This foot carries the first joint of a small robot arm on a 12 mm plate. Heights are from the plate.

- Plate: four M6 threads on a 110 mm circle at 45°; two 5 mm pins at 90° and 270° on the same circle, 6 mm proud.
- Joint above: a 77.92 mm spigot reaches down to 86.5 mm, with eight M4 radial threads at 91.25 mm, 45° apart from 22.5°, except that two stand at 162.5° and 197.5° instead of 157.5° and 202.5°. A loose wear ring lies from 95.85 to 96.85 mm, with the turning parts above it.
- A rubber ring of 83.8 mm bore and 9.15 mm width covers those screws.
- A 7.5 mm cable enters at 0° through an M16 × 1.5 gland screw, 8 mm long, with a sealing ring 14.5 mm across and 7 mm long.
- Inside: a plug pair, 80 mm across and 25 mm high with its wires, reached from below; an M4 earth screw; a tie mount for a 3.2 mm hole.
- Overturning moment 100 N m, when the arm is pushed by hand. Indoors, wiped daily.
- 3,000 a year.

Nearly every surface is round about one axis, so I turn the foot from 6061-T6 and mill the bolt pockets. The foot is 128 mm across and 22 mm high. Beside the 90 mm room that leaves 19 mm of wall, enough for the gland's thread and its sealing ring. Above it a cone narrows to 86.6 mm.

The top is a sleeve, 85 mm outside and 78 mm inside, ending at 95.5 mm, just under the wear ring. Its section modulus is about 17,500 mm³, so 100 N m gives 6 MPa before the screw holes. The rubber ring stretches over its outside.

Bolt heads rest 14 mm up, in counterbores under pockets that open to the side, so M6 × 25 screws reach 11 mm into the plate. One pin gets a round hole and the other a radial slot, so their spacing may vary. The room is 30 mm high, and its ceiling takes the earth thread and the tie mount.

CAD program (FreeCAD, mm):

```python
"""Base."""

from math import cos, hypot, radians, sin
import FreeCAD as App
import Part
from FreeCAD import Vector

SHOULDER_HEIGHT = 151.85
FIT = 0.03
LEAD_IN = 0.5
PITCH = {2: 0.4, 3: 0.5, 4: 0.7, 5: 0.8, 6: 1, 8: 1.25}
CLEARANCE = {2: 2.4, 3: 3.4, 4: 4.5, 5: 5.5, 6: 6.6, 8: 9}
CAP_HEAD = {2: (3.8, 1.5), 3: (5.5, 2.5), 4: (7, 3), 5: (8.5, 4), 6: (10, 5), 8: (13, 6)}  # ISO 4762: head, key
FLAT_HEAD = {3: 5.5, 4: 7.5, 5: 9.2}  # DIN 965
SEAM_GAP, SLEEVE_STEP, SEAT_EXTRA = 1.35, 1, 0.5
SEAM_KEY = 5  # two screws of a seam stand this many degrees off the pattern, so that it fits one way only
TIE_HOLE = (3.2, 3)
Z_AXIS = Vector(0, 0, 1)


class Size:
    """One size of joint. Its origin is where the side port's axis (+X) meets its own; the lid is at +Z, the output at -Z."""

    def __init__(self, d, end, band, spigot, seam):
        self.d = d  # barrel
        self.end = end  # z of the barrel's output end
        self.band = band  # width of a seam's sleeve
        self.spigot = spigot
        self.seam = seam  # thread, length and count of the seam's radial screws

    port_d = property(lambda s: s.d - 0.4)
    sleeve = property(lambda s: s.d - 2 * SLEEVE_STEP)
    reach = property(lambda s: -s.end + SEAM_GAP + s.band)  # to the shoulder of the next link's sleeve


LARGE = Size(d=87, end=-55, band=8.5, spigot=78, seam=(4, 10, 8))
BASE_D, BASE_FOOT, BASE_NECK, BASE_ROOM, BASE_BORE = 128, 22, 84, (90, 30), 70
BASE_SHOULDER = SHOULDER_HEIGHT - LARGE.reach
BASE_CIRCLE, BASE_BOLT_SEAT, BASE_PIN, BASE_PIN_DEPTH, BASE_PIN_SLOT = 110, 14, 5, 7, 2
POCKET_CENTRE, POCKET_RADIUS, POCKET_FLARE, POCKET_FLOOR = 58, 9.5, 40, 21
BASE_DRAIN, BASE_SIDE_HOLE = (8, 1.5), (3, -45, 4)  # width and height of the notch; size, angle and height of the hole into one bolt's bore
CABLE_Z = 11
CABLE_HOLE = 8.5
GLAND = (16, 1.5, 8)
GLAND_SEAL = 7
GLAND_CORE, FOOT_TIE_ANGLE = GLAND[0] - GLAND[1], 0
EARTH_R = 40
EARTH_ANGLE = 90
EARTH_THREAD = 9


def polar(r, angle, z=0):
    return Vector(r * cos(radians(angle)), r * sin(radians(angle)), z)


def spaced(count, first=0):
    return [first + 360 * k / count for k in range(count)]


def seam_angles(s):
    first, *others, last = spaced(s.seam[2], 180 / s.seam[2])
    return [first - SEAM_KEY, *others, last + SEAM_KEY]


def corners(profile):
    """A turned outline of (diameter, z) or (diameter, z, chamfer) as (radius, z) points."""
    plain, points = [(p[0] / 2, p[1]) for p in profile], []
    for k, (r, z) in enumerate(plain):
        if len(profile[k]) == 2:
            points.append((r, z))
            continue
        for r2, z2 in (plain[k - 1], plain[(k + 1) % len(plain)]):
            share = profile[k][2] / hypot(r2 - r, z2 - z)
            points.append((r + (r2 - r) * share, z + (z2 - z) * share))
    return points


def section(profile):
    """The half section to revolve about Z."""
    points = [Vector(r, 0, z) for r, z in corners(profile)]
    return Part.Face(Part.makePolygon(points + points[:1]))


def turned(profile):
    return section(profile).revolve(Vector(0, 0, 0), Z_AXIS, 360)


def placed(shape, places):
    return [shape.transformed(place.toMatrix()) for place in places]


def rod(d, low, high):
    return Part.makeCylinder(d / 2, high - low, Vector(0, 0, low))


def holes(d, r, angles, low, high):
    return [rod(d, low, high).translated(polar(r, a)) for a in angles]


def slot(y, separation, width, height):
    """A slot along Y, centred at y, from z = 0 up."""
    r, low, high = width / 2, y - separation / 2, y + separation / 2
    outline = Part.Wire([
        Part.LineSegment(Vector(r, low, 0), Vector(r, high, 0)).toShape(),
        Part.Arc(Vector(r, high, 0), Vector(0, high + r, 0), Vector(-r, high, 0)).toShape(),
        Part.LineSegment(Vector(-r, high, 0), Vector(-r, low, 0)).toShape(),
        Part.Arc(Vector(-r, low, 0), Vector(0, low - r, 0), Vector(r, low, 0)).toShape(),
    ])
    return Part.Face(outline).extrude(Vector(0, 0, height))


def drill_depth(thread, depth):
    return depth + 1.7 * PITCH[thread]


def blind_hole(d, depth, tapped=False):
    """A drilled hole from z = 0 down, with its point; a tapped one is drilled deeper than its thread."""
    core, full = (d - PITCH[d], drill_depth(d, depth)) if tapped else (d - 0.2, depth + 0.6)
    return turned([(0, 1), (d, 1), (d, -depth), (core, -depth), (core, -full), (0, -full - 0.3 * core)])


def radial(r, angle, z):
    """A place on a cylinder about Z, with its own z pointing outward."""
    return App.Placement(polar(r, angle, z), App.Rotation(Z_AXIS, angle) * App.Rotation(Vector(0, 1, 0), 90))


def upward(point):
    """A place for a hole that is drilled from below."""
    return App.Placement(point, App.Rotation(Vector(1, 0, 0), 180))


def sleeve_profile(s, z):
    """From the shoulder over the sleeve's end to the spigot's stop."""
    return [(s.sleeve, z), (s.sleeve, z + s.band), (s.spigot, z + s.band, LEAD_IN), (s.spigot, z - SEAT_EXTRA)]


def seam_places(s, r):
    return [radial(r, a, s.band / 2) for a in seam_angles(s)]


def sink_for(thread):
    return FLAT_HEAD[thread] + 0.3


def countersunk_hole(d, sink, depth):
    return turned([(0, 0.1), (sink + 0.2, 0.1), (d, (d - sink) / 2), (d, -depth), (0, -depth)])


def sleeve_holes(s, seam):
    hole = countersunk_hole(s.seam[0] + 0.2, sink_for(s.seam[0]), 5)
    return placed(hole, [seam * place for place in seam_places(s, s.sleeve / 2)])


BASE_SEAM = App.Placement(Vector(0, 0, BASE_SHOULDER), App.Rotation(Z_AXIS, 180))
GLAND_PLACE = radial(BASE_D / 2, 0, CABLE_Z)


def base_profile():
    room, ceiling = BASE_ROOM
    return [(room, 0, LEAD_IN), (BASE_D, 0, LEAD_IN), (BASE_D, BASE_FOOT), (LARGE.port_d, BASE_NECK), (LARGE.port_d, BASE_SHOULDER),
            *sleeve_profile(LARGE, BASE_SHOULDER), (BASE_BORE, BASE_SHOULDER - SEAT_EXTRA), (BASE_BORE, ceiling, LEAD_IN), (room, ceiling)]


def bolt_pocket():
    """A round pocket about Z that flares toward +X."""
    (x, y, _), (dx, dy, _) = polar(POCKET_RADIUS, 90 + POCKET_FLARE), polar(20, POCKET_FLARE)
    back = Part.Arc(Vector(x, y, 0), Vector(-POCKET_RADIUS, 0, 0), Vector(x, -y, 0)).toShape()
    flare = Part.makePolygon([Vector(x, -y, 0), Vector(x + dx, -y - dy, 0), Vector(x + dx, y + dy, 0), Vector(x, y, 0)])
    return Part.Face(Part.Wire([back, *flare.Edges])).extrude(Vector(0, 0, BASE_NECK))


bolts = spaced(4, 45)
base = turned(base_profile())

cuts = placed(bolt_pocket(), [App.Placement(polar(POCKET_CENTRE, a, POCKET_FLOOR), App.Rotation(Z_AXIS, a)) for a in bolts])  # bolt pockets
cuts += holes(CLEARANCE[6], BASE_CIRCLE / 2, bolts, 0, BASE_FOOT)
cuts += holes(CAP_HEAD[6][0] + 1, BASE_CIRCLE / 2, bolts, BASE_BOLT_SEAT, BASE_FOOT)
cuts += placed(blind_hole(BASE_PIN + FIT, BASE_PIN_DEPTH), [upward(Vector(0, BASE_CIRCLE / 2, 0))])
cuts.append(slot(-BASE_CIRCLE / 2, BASE_PIN_SLOT, BASE_PIN + 2 * FIT, BASE_PIN_DEPTH))
cuts += placed(blind_hole(4, EARTH_THREAD, tapped=True), [upward(polar(EARTH_R, EARTH_ANGLE, BASE_ROOM[1]))])
cuts += holes(TIE_HOLE[0], EARTH_R, [FOOT_TIE_ANGLE], BASE_ROOM[1], BASE_ROOM[1] + TIE_HOLE[1] + 1)
cuts += placed(rod(BASE_SIDE_HOLE[0], BASE_CIRCLE / 2, BASE_D), [radial(0, *BASE_SIDE_HOLE[1:])])
cuts.append(slot(-BASE_D / 2, BASE_D - BASE_CIRCLE, BASE_DRAIN[0], BASE_DRAIN[1]))  # a notch from the pin's slot to the outside
for d, depth in ((GLAND[0], GLAND[2] + 2), (GLAND_CORE, GLAND[2] + GLAND_SEAL), (CABLE_HOLE, BASE_D / 2)):
    cuts += placed(rod(d, -depth, 1), [GLAND_PLACE])
cuts += sleeve_holes(LARGE, BASE_SEAM)

for tool in cuts:
    base = base.cut(tool)

result = base.removeSplitter()
Part.show(result)
```
